Hardening steel with a laser throws up hot particles. This part hangs under the head as its last barrier; only the beam may pass.

From the beam's axis:
- Two M4 posts at x = 12 mm, y = ±31 mm, hexagons 7 mm across flats; the part lies against their lower ends.
- Beam at this height: 30 mm along x, 24 mm along y, at 915 nm.
- An air knife's front edge stands at x = −23 mm and reaches below this level.
- Heat and stray light from the work, 165 mm below.
- Dealers replace it as a wearing part, with one hex key.
- 300 a year, and spares.

Copper suits this place: it reflects most light at 915 nm and spreads the heat of a particle or a stray reflection before it can melt a spot. Being a wearing part, it should stay simple, so it is a flat piece of 1.5 mm sheet, laser-cut and tumbled, without bends or coating.

The opening is 34 by 30 mm. That leaves 2 mm beside the beam along x and 3 mm along y, and little more for spatter to pass.

The plate measures 44 by 74 mm. Its edge at x = −22 mm stays 1 mm clear of the air knife, and its length covers both posts. Two 4.5 mm holes take M4 screws from below, so it comes off without touching anything else on the head.

CAD program (FreeCAD, mm):

```python
"""Spatter shield. The origin lies on the beam's axis, in the face against the posts; z points down, toward the work."""

import FreeCAD as App
import Part
from FreeCAD import Vector

CLEARANCE = {3: 3.4, 4: 4.5, 5: 5.5, 6: 6.6, 8: 9, 10: 11, 12: 13.5, 16: 18}
SHIELD_W, SHIELD_L, SHIELD_T, SHIELD_SLOT = 44, 74, 1.5, (34, 30)
SHIELD_SCREWS = [(12, 31), (12, -31)]
SHIELD_SCREW_D = 4


def plate(w, h, t, r=3):
    box = Part.makeBox(w, h, t, Vector(-w / 2, -h / 2, 0))
    return box.makeFillet(r, [e for e in box.Edges if e.BoundBox.ZLength > t / 2])


def holes(d, z0, z1, points):
    return [Part.makeCylinder(d / 2, z1 - z0, Vector(x, y, z0)) for x, y in points]


shield = plate(SHIELD_W, SHIELD_L, SHIELD_T)
shield = shield.cut(plate(*SHIELD_SLOT, SHIELD_T))
for hole in holes(CLEARANCE[SHIELD_SCREW_D], 0, SHIELD_T, SHIELD_SCREWS):
    shield = shield.cut(hole)

result = shield
Part.show(result)
```
